Background: a robot's forearm swings beside its upper arm and also rolls about its own length. This link connects the swing joint J4 to the roll drive J5.

Requirements, with J4's axis as y and z up:
- J4's output flange, Ø64.98 and 8 mm thick, ends at y = -66, facing -y. Twelve radial M3 threads 4.4 mm behind its face, at 22° pitch, and a Ø4 key pin are centred opposite the direction that leans 140° from +z toward +x.
- Round the flange, from y = -66 to -57, a ring of up to Ø80.2 is free for the link, inside J4's Ø84 band. Otherwise J4's housing, up to Ø88, fills the space from y = -66 to 44. The link swings round it from -11° to 225°.
- J5's axis is parallel to z at x = 77.5, y = 0. Its drive enters from below: Ø78 flange seating at z = -149.5, twelve M3 on Ø72, one Ø3 pin, body Ø66, cables up to z = -74.
- An Ø84 band covers J5 below z = -134.5.
- Harness inside; 75 N m from either brake.
- 800 a year, used near people.

J4's housing blocks the direct way between the joints, so the link goes round its end. A flat limb lies outside the flange, from about y = -69 to -101, and slants down into the barrel that holds J5.

Limb and barrel are one hollow A356 sand casting with 3.6 mm walls. The harness needs the inside free, and a milled link would have to be split and joined. The core forms the inside only. The side of the limb that faces J4 lies open along J4's axis, so the outer mould forms it and draws off that way.

The limb is the weakest section, about 86 × 32 mm. As a hollow ellipse its section modulus is 5,000 mm³, so 75 N m gives 15 N/mm².

The collar, with a 65.02 mm bore, slides over J4's flange. Its screws leave a gap on the limb's side, where a driver couldn't get in. J5's seat is a machined ring with twelve M3 threads, 8 mm deep.

CAD program (build123d, mm):

```python
"""Elbow."""

import math
from dataclasses import dataclass
from functools import cache
from build123d import *

SHOULDER_HEIGHT = 267
UPPER_ARM, ELBOW_OFFSET = 293, 52.5
FOREARM, FOREARM_OFFSET = 342.5, 77.5
WRIST_OFFSET, FLANGE_DROP = 76, 97
J1_AT, J2_AT, J3_AT, J4_AT, J5_AT, J6_AT, HEAD_LENGTH = 154, 66, 188, 66, 173.5, 6, 28
COLLAR, SHOULDER = 9, 3.5  # the moved link's collar, and the ledge that the output flange stops on
COLLAR_PITCH = {12: 22, 8: 35}  # degrees from screw to screw, by their number; the gap that is left spares the driver the link's limb
COLLAR_SCREW_AT = 4.4
COLLAR_SINK = 6.8
SINK_D = 7.1
COLLAR_PIN = (4, 10)
COLLAR_PIN_ANGLE = 180
COLLAR_SLOT_AT = 2
CUP_AT = 14.5
SEAT = 24
RIM = 10
GEAR_SCREW, GEAR_THREAD = 30, 6
FRONT_WALL = 6.5
END_TURNS = 3.5
REAR_PLATE = 5.5
REAR_HUB = 2
BEARING_AT = 4
RETAINING_RING = 0.5
OUTER_LAND = 23.5
BEARING_SHIM = (OUTER_LAND, 25.9, 0.4)  # chosen from 0.2 to 0.7 by gauge, so that it leaves the outer ring 0.02 of end play at most
BRAKE_LENGTH = 10
POST = 5
BAND_WALL = 1.9
BAND_PLAY = 0.2
FIT = 0.02


@dataclass(frozen=True)
class Size:
    """One of the three joint modules, named for its strain wave gear."""
    gear: int
    skin: float  # outside of links and band
    body: float  # gear and motor housing
    cup_length: float
    race: float  # inner ring of the crossed roller bearing
    out_pcd: float
    out_screws: int
    out_screw: int  # their thread
    mount_screws: int
    screws: int  # through the circular spline, and as many round the collar
    stator: float
    stack: float
    rotor: float
    rotor_bore: float
    brake: float
    rated: float
    peak: float

    nose = property(lambda s: s.body - 1)
    mount_pcd = property(lambda s: s.body + 6)
    flange = property(lambda s: s.body + 12)
    spigot = property(lambda s: s.skin - 2 * (BAND_WALL + BAND_PLAY))
    collar = property(lambda s: s.skin - 6)
    hub = property(lambda s: s.race - 5)
    cup = property(lambda s: round(s.gear * 2.54))
    gear_pcd = property(lambda s: s.stator - 5)
    pilot = property(lambda s: s.cup + 3)
    plate = property(lambda s: s.stator + 1.5)
    mouth = property(lambda s: CUP_AT + s.cup_length)
    gear_end = property(lambda s: s.mouth - 1.5)
    front_bearing_at = property(lambda s: s.gear_end + BEARING_AT)
    groove_at = property(lambda s: s.front_bearing_at - BEARING_SHIM[2] - RETAINING_RING)  # its front flank, which the ring bears on
    stator_at = property(lambda s: s.gear_end + FRONT_WALL + 0.5 + END_TURNS)
    plate_at = property(lambda s: s.stator_at + s.stack + END_TURNS + 0.5)
    brake_at = property(lambda s: s.plate_at + REAR_PLATE)
    board_at = property(lambda s: s.brake_at + BRAKE_LENGTH + POST)
    gear_screw_at = property(lambda s: s.gear_end + GEAR_THREAD - GEAR_SCREW)
    shaft_front = property(lambda s: s.mouth - (s.gear + 4) / 3)
    shaft_rear = property(lambda s: s.brake_at + BRAKE_LENGTH + 0.8)
    rear_bearing_at = property(lambda s: s.plate_at - REAR_HUB)
    cooled = property(lambda s: s.gear > 14)  # whether the drive's electronics need a heat spreader; not used in this part


LARGE = Size(20, 92, 75, 29, 52, 38, 8, 6, 16, 12, 68, 16, 42, 30, 64, 64, 107)
MEDIUM = Size(17, 84, 66, 26.5, 44, 31, 8, 5, 12, 12, 60, 14, 36, 26, 58, 42, 70)
SMALL = Size(14, 75, 56, 23.5, 35, 24, 6, 4, 8, 8, 50, 8, 30, 22, 50, 10, 36)
SIZES = (LARGE, LARGE, MEDIUM, MEDIUM, MEDIUM, SMALL, SMALL)
BANDS = (37, 37, 39, 18, 39, 16, 36)
CLEAR = {2.5: 2.9, 3: 3.4, 4: 4.5, 5: 5.5, 6: 6.6}
PITCH = {2.5: 0.45, 3: 0.5, 4: 0.7, 5: 0.8, 6: 1}
LEAD_IN = 0.5
WALL = 3.6  # cast wall
LIMB, LIMB_END = (2.5, 3.5, 0.35), (2.5, 3.5, 0.35, 2.3)
SHOULDER_ROWS = (
    (-46, -113, 46, -113, 46), (-46, -103, 46, -103, 46), (-46, -86, 46, -84, 46), (-47, -66, 34, -67, 45),
    (-48, -36, 23, -56, 45), (-49, -2, 20, -50, 46, 2.3, 2, 0.5), (-49, 47, 21, -46, 46.5, 2.5, 2, 0.5),
    (-2, 47, 24, -46, 46.5), (20, 46, 27, -46, 46), (29, 46, 29, -46, 46))
UPPER_ARM_ROWS = (
    (66, -46, 66, 46, 46), (70, -46, 67, 46, 46), (80, -49, 68, 46, 47), (106, -50, 69, 47, 47, *LIMB_END),
    (106, -10, 69, 50, 47, *LIMB), (105, 50, 69, 54, 46, *LIMB), (103, 104, 69, 58, 44, *LIMB),
    (101, 145, 68, 61, 44, *LIMB_END), (70, 145, 56, 61, 43), (56, 141, 30, 61, 43), (48, 139, 4, 61, 43),
    (43, 140, -42, 61, 42), (42, 144, -43, 110, 42), (42, 147, -42, 139, 42), (42, 149, -42, 149, 42))
OFFSET_LEAN = 52
SEAT_GUSSET = 15  # only for the link that carries J4's housing; not used in this part
OFFSET_BEND_ROWS = ((42, -105, -42, -105, 42), (42, -101, -42, -101, 42), (43, -90, -43, -94, 43), (43, -54, -42, -80, 43), (29, -6, -42, -58, 43))
OFFSET_KNEE_ROWS = (
    (43, -14, -42.5, -48, 44), (43, 12, -42.5, -45, 44, 2.2, 2, 0.5), (43, 43.5, -43, -43.5, 43.5, 2.3, 2, 0.5),
    (0, 43.4, -44.5, -42.5, 43.2), (-30, 42.4, -46.5, -42, 42.3), (-48, 42, -48, -42, 42))
ELBOW_LEAN = 140
ELBOW_LIMB_ROWS = (
    (-66, -42, -66, 42, 42), (-69, -42, -67, 42, 42), (-76, -43, -68, 42, 43), (-101, -43, -69, 43, 43, *LIMB_END),
    (-101, -4, -69, 50, 43, *LIMB), (-101, 60, -69, 62, 43, *LIMB), (-100, 118, -69, 73, 43, *LIMB),
    (-99, 162, -68, 79, 43, *LIMB_END), (-62, 163, -58, 80, 42))
ELBOW_BARREL_ROWS = (
    (-32, -50, -51, -131, 42), (-4, -50, -45, -131, 42), (42, -50, -42, -132, 42), (43, -99, -42, -133, 42),
    (42, -126, -42, -134, 42), (42, -134.5, -42, -134.5, 42))
FOREARM_ROWS = (
    (-42, 169, 42, 169, 42), (-42, 161, 42, 161, 42), (-42, 150, 42, 146, 42), (-44, 140, 41, 126, 41),
    (-55, 126, 10, 122, 38), (-69, 107, -22, 115, 35), (-80, 80, -42, 94, 34), (-86, 46, -45, 60, 35, 2.3, 2.3, 0.5),
    (-88, -2, -44, 42, 37, 2.6, 2, 0.5), (-88, -38, -42, 38, 38, 2.8, 2, 0.5), (-54, -38, -33, 38, 38),
    (-21, -37.5, -19, 37.5, 37.5), (-10, -37.5, -10, 37.5, 37.5))
AROUND = 36
X, Y, Z = Vector(1, 0, 0), Vector(0, 1, 0), Vector(0, 0, 1)
ELBOW_LIMB = Vector(math.sin(math.radians(ELBOW_LEAN)), 0, math.cos(math.radians(ELBOW_LEAN)))
OFFSET_LIMB = Vector(math.sin(math.radians(OFFSET_LEAN)), 0, math.cos(math.radians(OFFSET_LEAN)))
SEATS = (
    Plane((0, 0, J1_AT), X, Z), Plane((0, J2_AT, 0), Z, Y), Plane((0, 0, J3_AT), -Y, Z), Plane((ELBOW_OFFSET, -J4_AT, 0), OFFSET_LIMB, -Y),
    Plane((FOREARM_OFFSET, 0, -J5_AT), Y, -Z), Plane((0, J6_AT, 0), -Z, Y), Plane((WRIST_OFFSET, 0, HEAD_LENGTH - FLANGE_DROP), X, -Z))
COLLARS = (
    Plane((0, 0, J1_AT - SHOULDER_HEIGHT), X, Z), Plane((0, J2_AT, 0), Z, Y), Plane((0, 0, J3_AT - UPPER_ARM), X, Z), Plane((0, -J4_AT, 0), ELBOW_LIMB, -Y),
    Plane((0, 0, FOREARM - J5_AT), X, -Z), Plane((0, J6_AT, 0), X, Y), Plane((0, 0, HEAD_LENGTH), Y, -Z))
LINKS = ("Base", "Shoulder", "Upper arm", "Offset link", "Elbow", "Forearm", "Wrist", "Tool head")
MOUNT_DEPTH, PIN_D, PIN_DEPTH = 8, 3, 5


def outline(points, plane=Plane.XZ):
    """A closed outline through points; a third number rounds that corner."""
    with BuildSketch() as sketch:
        with BuildLine():
            Polyline(*[p[:2] for p in points], close=True)
        make_face()
        for x, y, radius in (p for p in points if len(p) > 2):
            fillet(sketch.vertices().sort_by_distance((x, y))[0], radius)
    return plane * sketch.sketch


def section(points):
    """Half section of a round piece, from (diameter, z) pairs."""
    return outline([(p[0] / 2, *p[1:]) for p in points])


def sleeve(bore, d, z0, z1):
    return section([(bore, z0), (d, z0), (d, z1), (bore, z1)])


def polar(radius, angle, z=0):
    return Vector(radius * math.cos(math.radians(angle)), radius * math.sin(math.radians(angle)), z)


def spaced(count, start=0):
    return [start + 360 * k / count for k in range(count)]


def circle_of(pcd, angles, z, up=1):
    """Places on a bolt circle, their z along the axis."""
    return [Plane(polar(pcd / 2, a, z), z_dir=(0, 0, up)).location for a in angles]


def radial(radius, angles, z):
    """Places round a rim, their z pointing out."""
    return [Plane(polar(radius, a, z), x_dir=(0, 0, 1), z_dir=polar(1, a)).location for a in angles]


def core_d(d):
    return round(d - PITCH[d], 2)


@cache
def tapped(d, depth):
    """A blind tapped hole down from z = 0: thread, three pitches of tap drill, and its point."""
    core, end = core_d(d), depth + 3 * PITCH[d]
    with BuildPart() as hole:
        revolve(section([(0, 0.1), (d, 0.1), (d, -depth), (core, -depth), (core, -end), (0, -end - 0.3 * core)]), Axis.Z)
    return hole.part


@cache
def drilled(d, depth, head=0, above=0.1):
    """A hole down from z = 0; with head, a counterbore of that diameter stands above it."""
    with BuildPart() as hole:
        top = [(0, above), (head, above), (head, 0), (d, 0)] if head else [(0, above), (d, above)]
        revolve(section([*top, (d, -depth), (0, -depth)]), Axis.Z)
    return hole.part


@cache
def sunk(depth, sink=SINK_D, d=3):
    """The hole of a countersunk screw, down from z = 0."""
    with BuildPart() as hole:
        revolve(section([(0, 0.05), (sink + 0.1, 0.05), (CLEAR[d], (CLEAR[d] - sink) / 2), (CLEAR[d], -depth), (0, -depth)]), Axis.Z)
    return hole.part


def pin_place(pcd, angle, z):
    """A place on a bolt circle, its x pointing out."""
    return Rot(0, 0, angle) * Pos(pcd / 2, 0, z)


def ring(row, side=Plane.YZ, twist=0):
    """The points of one section of a link, from its row in the side view."""
    out_u, out_v, in_u, in_v, half, out_n, in_n, widest, end_n = (*row, *(2, 2, 0.5, 2)[len(row) - 5:])
    mid_u, mid_v, points = in_u + (out_u - in_u) * widest, (out_v + in_v) / 2, []
    for angle in spaced(AROUND, twist):
        across, along = math.sin(math.radians(angle)), math.cos(math.radians(angle))
        u, v, n, m = (out_u, out_v, out_n, end_n) if along > 0 else (in_u, in_v, in_n, 2)
        full = lambda power: (1 - abs(across) ** power) ** (1 / power)
        points.append(side.from_local_coords((mid_u + (u - mid_u) * full(n), mid_v + (v - mid_v) * full(m), half * across)))
    return points


def leaning(angle, x=0):
    """The side view that holds y and a direction leaning from z toward x."""
    return Plane((x, 0, 0), x_dir=(0, 1, 0), z_dir=(math.cos(math.radians(angle)), 0, -math.sin(math.radians(angle))))


def faired(rings, steps=4):
    """Sections at even steps on the smooth surface that the rings span, from the first to the last."""
    rings = [[2 * a - b for a, b in zip(*rings[:2])], *rings, [2 * a - b for a, b in zip(rings[-1], rings[-2])]]
    out = []
    for i in range((len(rings) - 3) * steps + 1):
        k = min(i // steps, len(rings) - 4)
        t = i / steps - k
        w = ((1 - t) ** 3 / 6, (3 * t**3 - 6 * t**2 + 4) / 6, (-3 * t**3 + 3 * t**2 + 3 * t + 1) / 6, t**3 / 6)
        out.append([a * w[0] + b * w[1] + c * w[2] + d * w[3] for a, b, c, d in zip(*rings[k:k + 4])])
    return out


def inset(sections, wall, past=1):
    """The same sections one wall further in; the two ends run past the mouths."""
    middle = lambda s: sum(s, Vector()) / len(s)
    out, last = [], len(sections) - 1
    for i, points in enumerate(sections):
        if i in (0, last):
            way = (middle(points) - middle(sections[1 if i == 0 else -2]))
            normal = (points[0] - middle(points)).cross(points[1] - middle(points)).normalized()
            out.append([p + (middle(points) - p).normalized() * wall + normal * math.copysign(past, normal.dot(way)) for p in points])
            continue
        normals = [(points[(k + 1) % AROUND] - points[k - 1]).cross(sections[i + 1][k] - sections[i - 1][k]).normalized() for k in range(AROUND)]
        inward = math.copysign(wall, normals[0].dot(middle(points) - points[0]))
        out.append([p + n * inward for p, n in zip(points, normals)])
    return out


def lofted(sections):
    """The solid whose one smooth face runs through the sections, with flat ends."""
    closer = lambda s: [p for k in range(len(s)) for p in (s[k], ((s[k] + s[k + 1 - len(s)]) * 9 - s[k - 1] - s[k + 2 - len(s)]) / 16)]
    face = Face.make_surface_from_array_of_points([[*closer(closer(s)), s[0]] for s in sections], tol=0.03, min_deg=3)
    return Solid(Shell([face, *(Face(Wire([e])) for e in face.edges() if e.is_closed)]))


LINK_RINGS = {
    "Shoulder": lambda: [ring(r) for r in SHOULDER_ROWS],
    "Upper arm": lambda: [ring(r) for r in UPPER_ARM_ROWS],
    "Offset link": lambda: [ring(r, Plane((0, 0, 0), x_dir=(-1, 0, 0), z_dir=(0, 1, 0))) for r in OFFSET_BEND_ROWS]
    + [ring(r, leaning(OFFSET_LEAN, ELBOW_OFFSET), 270) for r in OFFSET_KNEE_ROWS],
    "Elbow": lambda: [ring(r, leaning(ELBOW_LEAN)) for r in ELBOW_LIMB_ROWS] + [ring(r, leaning(0, FOREARM_OFFSET), ELBOW_LEAN) for r in ELBOW_BARREL_ROWS],
    "Forearm": lambda: [ring(r) for r in FOREARM_ROWS],
}


@cache
def skin(link, wall=0):
    """A link's outer body or, with wall, the room inside it."""
    sections = faired(LINK_RINGS[link]())
    return lofted(inset(sections, wall) if wall else sections)


def collar_section(s, stock=0):
    """The ring that slides over a module's output flange; with stock, as it is cast."""
    ledge, wall = s.nose - 6, s.skin - 3
    if stock:
        return section([(ledge - 2 * stock, -COLLAR), (wall, -COLLAR), (wall, 2 * SHOULDER), (ledge - 2 * stock, SHOULDER - 0.5, 1.5)])
    bore = s.nose + FIT
    return section([(bore + 2 * LEAD_IN, -COLLAR), (s.collar, -COLLAR), (s.collar, 0.5), (wall, 0.5), (wall, 2 * SHOULDER),
                    (ledge, SHOULDER - 0.2), (ledge, 0), (bore, 0), (bore, LEAD_IN - COLLAR)])


def seat_section(s, band, stock=0):
    """The tapped rim that a module is screwed to; with stock, as it is cast."""
    wall, end, bore = s.skin - 3, -max(band, SEAT + RIM) - 6, s.body + FIT
    lip = [(wall, end), (wall - 6, end)]
    if stock:
        top = stock - min(band, SEAT)
        return section([(bore - 2 * stock, top), (wall, top), *lip, (bore, -SEAT - RIM), (bore - 2 * stock, stock - SEAT - RIM)])
    outside = [(s.spigot, -SEAT), (s.spigot, -band - 0.5), (wall, -band - 0.5)] if band > SEAT else [(wall, -SEAT)]
    return section([(bore + 2 * LEAD_IN, -SEAT), *outside, *lip, (bore, -SEAT - RIM), (bore, -SEAT - LEAD_IN)])


def collar_screws(s, d=None):
    angles = [COLLAR_PIN_ANGLE + (k - (s.screws - 1) / 2) * COLLAR_PITCH[s.screws] for k in range(s.screws)]
    return radial((d or s.collar) / 2, angles, -COLLAR_SCREW_AT)


def collar_pin(s):
    return radial(s.nose / 2, [COLLAR_PIN_ANGLE], -COLLAR_SCREW_AT)[0]


def collar_slot(s):
    d = COLLAR_PIN[0]
    with BuildPart() as slot:
        with Locations(collar_pin(s) * Pos(COLLAR_SCREW_AT - COLLAR_SLOT_AT, 0, -1)):
            Box(COLLAR, d + FIT, (s.skin - s.nose) / 2 + 1, align=(Align.MAX, Align.CENTER, Align.MIN))
    return slot.part


def mount_screws(s, z=-SEAT):
    return circle_of(s.mount_pcd, spaced(s.mount_screws), z)


def mount_pin(s, z=-SEAT):
    return pin_place(s.mount_pcd, 180 / s.mount_screws, z)


def ring_on(plane, profile):
    with BuildPart() as turned:
        revolve(profile, Axis.Z)
    return plane.location * turned.part


def collar_holes(joint):
    s, place = SIZES[joint], COLLARS[joint].location
    return [*(place * at * sunk(8, COLLAR_SINK) for at in collar_screws(s)), place * collar_slot(s)]


def seat_holes(joint):
    s, place, band = SIZES[joint], SEATS[joint].location, BANDS[joint]
    skirt = [ring_on(SEATS[joint], sleeve(s.body + 2, s.flange + 0.6, -SEAT, 1 - band))] * (band < SEAT)
    return [*skirt, *(place * at * tapped(3, MOUNT_DEPTH) for at in mount_screws(s)), place * mount_pin(s) * drilled(PIN_D, PIN_DEPTH)]


def link_room(name):
    """The hollow of a link, as its core leaves it."""
    if name != "Offset link":
        return skin(name, WALL)
    d, top = MEDIUM.flange, -BANDS[3]
    with BuildPart() as room:
        add(skin(name, WALL))
        add(ring_on(SEATS[3], section([(d, top), (d + 2 * SEAT_GUSSET, top), (d, top - SEAT_GUSSET)])), mode=Mode.SUBTRACT)
    return room.part


name = "Elbow"

joint = LINKS.index(name)
with BuildPart() as link:
    add(skin(name))
    add(link_room(name), mode=Mode.SUBTRACT)
    add(ring_on(COLLARS[joint - 1], collar_section(SIZES[joint - 1])))
    add(ring_on(SEATS[joint], seat_section(SIZES[joint], BANDS[joint])))
    add(collar_holes(joint - 1) + seat_holes(joint), mode=Mode.SUBTRACT)

result = link.part
```
